At the very tail of our aircraft a 50 mm electric motor drives a pusher propeller. It has to be joined to a metal ring bonded in the end of the tail boom, and come off again for repair. Please design the piece between them, 200 a year.

Datum: the boom's rear end, on the motor's axis; the ring stands 0.1 mm out of it. The ring has a 45 mm bore, 14.5 mm deep, and a 2.2 mm wall. Four 3.4 mm holes point inward through that wall, 8 mm ahead of the datum, at 45° to the vertical. The boom's outside is 52 mm in diameter. The motor's flat base has four M4 threads, 6 mm deep, on a 30 mm circle, at top, bottom and both sides. Three phase leads and a thin signal cable pass forward beside its centre, in a bonded rubber sleeve 12 mm outside, 10 mm inside and 3 mm long that keeps them off the metal's edge, and need a 12 mm hole.

Expect up to 55 N of thrust and 1.9 N m. It stands in rain and in the propeller's vibration.

Load hardly matters here: 1.9 N m at 22.5 mm radius is 21 N on each of four screws. The motor must run true, though, so I turn the part from an aluminium slug. The spigot is 44.94 mm for the 45 mm bore, and a 52 mm flange seats it on the ring's end and finishes flush with the boom.

It is a cup, open forward. The floor under the motor is 3 mm thick, so an M4 x 8 screw from inside reaches 5 mm into a thread 6 mm deep. The 38 mm bore leaves room for the screw heads and the leads, and a wall of 3.5 mm, tapped M3 in four places to meet the ring's holes.

The 12 mm lead hole sits 9 mm off centre, midway between two motor screws, with about 2.5 mm of metal to each. Anodising protects the part against rain. All four M4 and four M3 screws take medium-strength thread locker, so that the vibration doesn't work them loose and they still come out for repair.

The model, in FreeCAD:

```python
"""Pusher mount. The origin is the datum at the boom's rear end; z points aft, y down and x to the aircraft's left."""

import math

import FreeCAD as App
import Part
from FreeCAD import Vector

M4_CLEAR = 4.5
BOOM = ((870.5, 38, 142, 185, 227, 0.58, 0.58), (930, 32, 150, 184, 219, 0.58, 0.58), (1000, 29, 155, 185, 216, 0.58, 0.58),
        (1150, 27, 162, 191, 221, 0.58, 0.58), (1205, 26, 164, 193, 228, 0.56, 0.57), (1240, 26, 165, 194, 248, 0.52, 0.56),
        (1275, 26, 166, 195, 278, 0.52, 0.56), (1320, 26, 167, 196, 286, 0.52, 0.56), (1358, 26, 169, 197, 274, 0.52, 0.56),
        (1384, 26, 170, 197, 238, 0.54, 0.55), (1400, 26, 171, 197, 223, 0.55, 0.55), (1416, 26, 171, 197, 223, 0.55, 0.55))
WIRE_HOLE = 12
FIREWALL_BORE = 45
PUSHER_MOUNT_D, PUSHER_MOUNT_DEPTH, PUSHER_FLANGE, PUSHER_PCD, PUSHER_SCREW_DEPTH = FIREWALL_BORE - 0.06, 14, 2, 30, 8
PUSHER_CUP = 38
PUSHER_FLOOR = 1
PUSHER_LEADS_R = 9


def bore(d, start, length, direction=Vector(0, 0, 1)):
    return Part.makeCylinder(d / 2, length, start, direction)


def polar(radius, angle, z):
    a = math.radians(angle)
    return Vector(radius * math.cos(a), radius * math.sin(a), z)


def turned(*profile):
    """A solid of revolution about z, from (radius, z) corners."""
    points = [Vector(x, 0, z) for x, z in profile]
    face = Part.Face(Part.makePolygon(points + points[:1]))
    return face.revolve(Vector(0, 0, 0), Vector(0, 0, 1), 360)


PUSHER_SCREWS = (45, 135, 225, 315)
PUSHER_LEADS = polar(PUSHER_LEADS_R, -45, -PUSHER_FLOOR)


def pusher_mount_outline():
    r, flange = PUSHER_MOUNT_D / 2, BOOM[-1][1]
    return [(r - 0.5, -PUSHER_MOUNT_DEPTH), (r, 0.5 - PUSHER_MOUNT_DEPTH), (r, 0.1), (flange, 0.1), (flange, PUSHER_FLANGE - 0.5), (flange - 0.5, PUSHER_FLANGE)]


r, cup = PUSHER_MOUNT_D / 2, PUSHER_CUP / 2
part = turned((0, -PUSHER_FLOOR), (cup, -PUSHER_FLOOR), (cup, -PUSHER_MOUNT_DEPTH), *pusher_mount_outline(), (0, PUSHER_FLANGE))
for angle in (0, 90, 180, 270):
    start = polar(PUSHER_PCD / 2, angle, -PUSHER_MOUNT_DEPTH)
    part = part.cut(bore(M4_CLEAR, start, PUSHER_MOUNT_DEPTH + PUSHER_FLANGE + 1))
part = part.cut(bore(WIRE_HOLE, PUSHER_LEADS - Vector(0, 0, 1), PUSHER_FLOOR + PUSHER_FLANGE + 2))
for angle in PUSHER_SCREWS:
    part = part.cut(bore(3, polar(r - 5, angle, -PUSHER_SCREW_DEPTH), 6, polar(1, angle, 0)))

result = part
Part.show(result)
```
